This piece closes the left side of a welded steel measuring table, 4.3 m long. Fans blow air through the table from front to rear.

From the table's centre on the floor (x across, y along, z up):
- outer face at x −1,100, where a shelf joins it between z 353.5 and 368.5;
- the shelf carries a moving 3 kN at x −1,160;
- top plate's underside at z 435.5, table's underside at z 60.5;
- end plates' inner faces at y ±2,138;
- cross ribs every 536 mm, cut to meet the inner face.

The side takes up to 21 kN of shear from machine and work. Thirty are needed yearly.

Strength hardly matters here. In a 12 mm plate 375 mm high, the shear is 21,000 / (375 x 12) = 4.7 MPa. The shelf load stands 60 mm off the face and brings 180 N·m. Shared up and down over about 400 mm of length, that bends the plate with 9 MPa. What counts is a side that stays flat and welds soundly to ribs and top.

S235 does that. The piece is a plain rectangle, so it is sawn from flat bar to 4,276 mm and needs no cutting program.

I leave it without holes. The fans' air should run the whole length of the table, and an opening here would let it out early.

The part in build123d (millimetres):

```python
"""Left side plate."""

from build123d import *

TABLE_W, TABLE_L, TABLE_TOP = 2200, 4300, 470
TOP_T, PLATE_T, WEB_H = 34.5, 12, 375
TOP_UNDER = TABLE_TOP - TOP_T
TABLE_UNDER = TOP_UNDER - WEB_H
INSIDE_X, INSIDE_Y = TABLE_W / 2 - PLATE_T, TABLE_L / 2 - PLATE_T


def both(half):
    return (-half, half)


def block(x, y, z, mode=Mode.ADD):
    with Locations((min(x), min(y), min(z))):
        Box(abs(x[1] - x[0]), abs(y[1] - y[0]), abs(z[1] - z[0]), align=Align.MIN, mode=mode)


with BuildPart() as part:
    block((-TABLE_W / 2, -INSIDE_X), both(INSIDE_Y), (TABLE_UNDER, TOP_UNDER))

result = part.part
```
